At the top of a hanging lifter's frame, a 60 mm square steel tube joins two uprights and passes through a 12.7 mm lifting plate at mid-span; this part, one each side, braces the corner below the tube. Measured from the middle of the lifting plate and the tube's underside, the plate's face is at 6.35 mm and reaches 60 mm down, the upright's flat face is at 70 mm, fillet welds fill the corners that the tube makes with the upright and with the lifting plate, and the part's own mid-plane stands 19 mm behind the frame's. The hook pulls with 5.3 kN, half to each side, and twice that must leave no lasting bend; the frame works outdoors, and 160 parts are needed a year.

The part has to carry shear across a corner between faces that are already fixed, so a flat plate standing on edge does it. I cut it by laser from 6.35 mm S355, which welds readily to the tubes and needs no tool. Against the weather it is zinc coated with the frame, after welding.

It is 62.65 mm wide and 60 mm high, as deep as the plate beside it. The space from the lifting plate to the upright is 63.65 mm, but a web of that width would have no play between two fixed faces, so its edge beside the plate stands back by 1 mm, and the weld there bridges the gap. Both upper corners are cut off by 14 x 14 mm, because the tube's welds to the upright and to the lifting plate run through there, and a square corner would foul them.

That leaves 46 mm of edge on the upright, and as much on the lifting plate. If one web took its side's whole 2.65 kN, the shear would be 2,650 / (46 x 6.35) = 9 MPa, or 18 MPa at twice the load. Bending weighs more: with the load at the lifting plate, 63.65 mm out from the upright, it is 2,650 x 63.65 / (6.35 x 46² / 6) = 75 MPa, or 151 MPa at twice the load, and S355 yields at 355 MPa. The plate is symmetrical through its thickness, so one piece serves left and right.

The model, in FreeCAD:

```python
"""Head web.

x counts from the middle of the lifting plate, y upward from the web's lower edge, 60 mm below the tube's underside, and z from the web's own mid-plane.
"""

import FreeCAD as App
import Part
from FreeCAD import Vector

T6 = 6.35
T13 = 12.7
TUBE = 60
UPRIGHT_X = 100
MAST_IN = UPRIGHT_X - TUBE / 2
HEAD_Z = 656
WEB_FOOT = 566
WEB_SNIPE = 14
WEB_PLAY = 1  # beside the lifting plate


high = HEAD_Z - TUBE / 2 - WEB_FOOT
inner = T13 / 2 + WEB_PLAY
corners = [(inner, 0), (MAST_IN, 0), (MAST_IN, high - WEB_SNIPE), (MAST_IN - WEB_SNIPE, high),
           (inner + WEB_SNIPE, high), (inner, high - WEB_SNIPE)]
outline = Part.makePolygon([Vector(x, y, -T6 / 2) for x, y in corners + corners[:1]])

result = Part.Face(outline).extrude(Vector(0, 0, T6))
Part.show(result)
```
